This part carries the wheel spindle of a robotic mower outside its tub. Distances run outward along the axle from the outer face of the motor plate, which is 56 mm square.

- Two bearings, 12 × 28 × 8, lie at 22.2 to 30.2 and 34.2 to 42.2. The inner one goes in from the motor side, the outer one from the wheel side.
- A shaft seal, 12 × 30 × 7, lies at 45.2 to 52.2.
- Four M4 bolts on a 42 mm square hold it; two 3 mm pins at (-14, -23) and (14, 23) locate it.
- Inside it, the heads of the gearbox's four M4 screws stand 4 mm proud of the plate, within 39 mm diameter.
- A foam ring, 43.4 to 50 mm across and 1.5 thick, seals it to the plate and must end up 1.0 thick.
- The wheel turns round it: from 27 outward keep within 39 mm diameter, and end before 54.
- Load: 135 N across the axle at 50.2, and 50 N along it at the ground, 110 below. Mud and rain. 8,000 a year.

The load is modest. 135 N acts 49 mm from the flange and gives 6.6 N m; the side push adds 5.5. On the sleeve's root, 46 mm outside and 40 inside, that is about 3 MPa. The flange works harder: along a diagonal, two bolts 59 mm apart take the 12.1 N m with 204 N each. They sit 6.5 mm from the sleeve, and on a section of some 20 × 3 mm that makes about 44 MPa. Glass-filled nylon bears about 100 when moist, which is enough, and at 8,000 a year moulding forms flange, sleeve and seats in one shot.

A wide sleeve leaves the flange and narrows to about 36 mm, to pass inside the wheel. Between the bearings stands a 4 mm lip, 25 mm in bore. Each outer ring is pressed against it from its own side, so the lip fixes both positions.

Moulded seats shrink too unevenly for a press fit. Both are bored to 27.92 mm, which grips the 28 mm rings by 0.08. The seal's seat tapers slightly and stays as moulded.

Round each bolt hole a pad stands 1 mm proud of the flange. The pads meet the motor plate and set the gasket's thickness, so tightening can't crush the foam.

The model, in build123d:

```python
"""Bearing housing.

z = 0 is the flange's inner face, 1 mm outward of the motor plate's outer face, and z points to the wheel.
PAD_Y and the other places along the axle count from the middle of the mower.
"""

import math
from build123d import *

WALL = 3
PAD_Y = 122.8
GASKET_GAP = 1
MOTOR_PLATE_T = 4
MOTOR_Y = PAD_Y + GASKET_GAP
HOUSING_Y = MOTOR_Y + MOTOR_PLATE_T + GASKET_GAP
DRIVE_SQUARE, DRIVE_CORNER, DRIVE_BOLTS = 56, 7, [(a * 21, b * 21) for a in (-1, 1) for b in (-1, 1)]
DRIVE_PINS = [(-14, -23), (14, 23)]
DRIVE_PIN_D = 3
BEARING_Y = (150, 162)
DRIVE_SEAL_Y = 173
HOUSING_END = 180.5
SEAT_GRIP = 0.04  # a side, of the bored seats on the bearings' outer rings


def outline_edges(corners, grow=0.0, z=0.0):
    """Lines and arcs through corners (x, y) or (x, y, radius), grown outward by grow."""
    spots = [Vector(c[0], c[1], z) for c in corners]
    way = math.copysign(1, sum(a.cross(b).Z for a, b in zip(spots, spots[1:] + spots[:1])))
    edges, ends = [], []
    for k, corner in enumerate(corners):
        a, b = (spots[k] - spots[k - 1]).normalized(), (spots[(k + 1) % len(spots)] - spots[k]).normalized()
        bend, out = math.atan2(a.cross(b).Z, a.dot(b)), (a + b).normalized().cross(Vector(0, 0, way))
        tip, side = spots[k] + out * (grow / math.cos(bend / 2)), math.copysign(1, bend * way)
        r = max(corner[2] + side * grow, 0.2) if len(corner) > 2 and corner[2] else 0
        reach = r * abs(math.tan(bend / 2))
        ends.append((tip - a * reach, tip - out * (side * r * (1 / math.cos(bend / 2) - 1)), tip + b * reach) if r else (tip,))
    for k, end in enumerate(ends):
        if len(end) == 3:
            edges.append(Edge.make_three_point_arc(*end))
        edges.append(Edge.make_line(end[-1], ends[(k + 1) % len(ends)][0]))
    return edges


def outline(corners, grow=0.0, z=0.0):
    return Wire(outline_edges(corners, grow, z))


def turned(profile, angle=360):
    """A profile of corners (r, z) or (r, z, radius), revolved about z."""
    return Solid.revolve(Face(outline(profile)).moved(Plane.XZ.location), angle, Axis.Z)


def ring(bore, d, z0, z1):
    return turned([(bore / 2, z0), (d / 2, z0), (d / 2, z1), (bore / 2, z1)])


def drive_flange(thick, bore):
    with BuildPart() as flange:
        with BuildSketch():
            RectangleRounded(DRIVE_SQUARE, DRIVE_SQUARE, DRIVE_CORNER)
            Circle(bore / 2, mode=Mode.SUBTRACT)
            with Locations(*DRIVE_BOLTS):
                Circle(2.25, mode=Mode.SUBTRACT)
            with Locations(*DRIVE_PINS):
                Circle(DRIVE_PIN_D / 2 + 0.1, mode=Mode.SUBTRACT)
        extrude(amount=thick)
    return flange.part


inner, outer, seal, end = (y - HOUSING_Y for y in (*BEARING_Y, DRIVE_SEAL_Y, HOUSING_END))
seat = 14 - SEAT_GRIP
with BuildPart() as housing:
    add(drive_flange(WALL, 42))
    add([ring(4.5, 8, -GASKET_GAP, 0).moved(Location((x, y, 0))) for x, y in DRIVE_BOLTS])
    add(turned([(19.8, 0), (23.2, 0), (23, 14, 4), (17.9, inner + 1, 3), (17.5, end), (15.5, end), (15, end - 0.8), (14.8, seal), (14.4, seal), (seat, outer + 7.4), (seat, outer),
                (12.7, outer), (12.6, inner + 8), (seat, inner + 8), (seat, inner + 0.6), (19.6, 12.7, 1)]))

result = housing.part
```
